The soft part of a robot vacuum's roller flicks dirt off hard floors and thin rugs and brings it to the middle of the suction chamber, where a 60 mm wide outlet leads to the bin. It sits on an ABS tube 19 mm across and 166 mm long; from the tube's axis the floor lies 19.2 mm below and the chamber's round hood has a radius of 20.5 mm. It turns at 1,300 rpm, clockwise seen from the robot's right, while the robot moves forward at 0.29 m/s, must run quietly and survive hair and grit, and 200,000 are needed yearly.

Thermoplastic elastomer of a grade that bonds to ABS, moulded straight over the tube, needs no glue and cannot slip. A sleeve 1.5 mm thick covers the whole length and carries six vanes.

The vanes reach a radius of 19.18 mm, so they just touch the floor and clear the hood by 1.3 mm. They taper from 1.8 mm at the root to 1.4 mm at the tip and stand about 8 mm above the sleeve, enough to bend over grit. At 1,300 rpm six vanes strike 130 times a second, once for every 2.2 mm of travel.

Each vane is a V that twists 65 degrees from the middle to either end. Its ends lead, which sweeps dirt toward the outlet; turned end for end, the roller would sweep it outward. The vanes are 60 degrees apart, so the next one touches down before the last has left. Straight vanes would slap the floor all at once. Four mould jaws open around the part, and the soft vanes strip out of them.

The model, in build123d:

```python
"""Roller vanes. A rubber sleeve whose vanes sweep the dirt toward the middle.

z runs along the tube's axis toward the robot's right, and the tube's middle is at z = 4.
"""

from build123d import *

DRAFT = 0.6
ROLLER_R = 19.2
MOUTH_X = (-82, 90)
VANES = 6
VANE_TWIST = 65


def poly(*points):
    """A face through the points; a third number rounds that corner."""
    turn = sum(a[0] * b[1] - a[1] * b[0] for a, b in zip(points, points[1:] + points[:1]))
    face = Face(Wire.make_polygon([(p[0], p[1], 0) for p in (points if turn > 0 else points[::-1])]))
    for x, y, radius in (p for p in points if len(p) > 2 and p[2]):
        face = face.fillet_2d(radius, [face.vertices().sort_by_distance((x, y, 0))[0]])
    return face


def disc(x, y, d):
    return Face(Wire.make_circle(d / 2, Plane((x, y, 0))))


def each(things):
    """Faces or solids, one by one, from a shape or from nested lists of shapes."""
    if isinstance(things, (list, tuple)):
        return [one for thing in things for one in each(thing)]
    return list(things.solids() or things.faces())


def one(things):
    things = each(things)
    return things[0] if len(things) == 1 else Compound(things)


def merge(*shapes):
    first, *others = each(shapes)
    return one(first.fuse(*others))


def less(shape, *others):
    return one([part.cut(*each(others)) for part in each(shape)])


def prism(outline, z0, z1, draft=None, on=Plane.XY):
    """Solids that have the outline at z0 and narrow toward z1. Walls to 3 high go without draft."""
    draft = DRAFT * (abs(z1 - z0) > 3.001) if draft is None else draft
    solids = []
    for face in each(outline):
        solid = Solid.extrude(Pos(0, 0, z0) * face, (0, 0, z1 - z0))
        if draft:
            sides = [f for f in solid.faces() if f.bounding_box().size.Z > abs(z1 - z0) / 2]
            solid = solid.draft(sides, Plane((0, 0, z0), z_dir=(0, 0, z1 - z0)), draft)
        solids.append(on.location * solid)
    return one(solids)


def pad(outline, z0, z1, draft=None, on=Plane.XY):
    add(each(prism(outline, z0, z1, draft, on)))


TUBE_X = (MOUTH_X[0] + 3, MOUTH_X[1] - 3)
TUBE_D = 19

middle, half = sum(TUBE_X) / 2, (TUBE_X[1] - TUBE_X[0]) / 2
blade = Pos(0, 0, middle) * poly((TUBE_D / 2 + 0.6, -0.9), (ROLLER_R - 0.02, -0.7), (ROLLER_R - 0.02, 0.7), (TUBE_D / 2 + 0.6, 0.9))
wing = Solid.extrude_linear_with_rotation(blade, (0, 0, middle), (0, 0, half - 1), -VANE_TWIST)
vane = merge(wing, wing.mirror(Plane.XY.offset(middle)))
with BuildPart() as vanes:
    pad(less(disc(0, 0, TUBE_D + 3), disc(0, 0, TUBE_D)), *TUBE_X, 0)
    add([Rot(0, 0, 30 + k * 360 / VANES) * vane for k in range(VANES)])

result = vanes.part
```
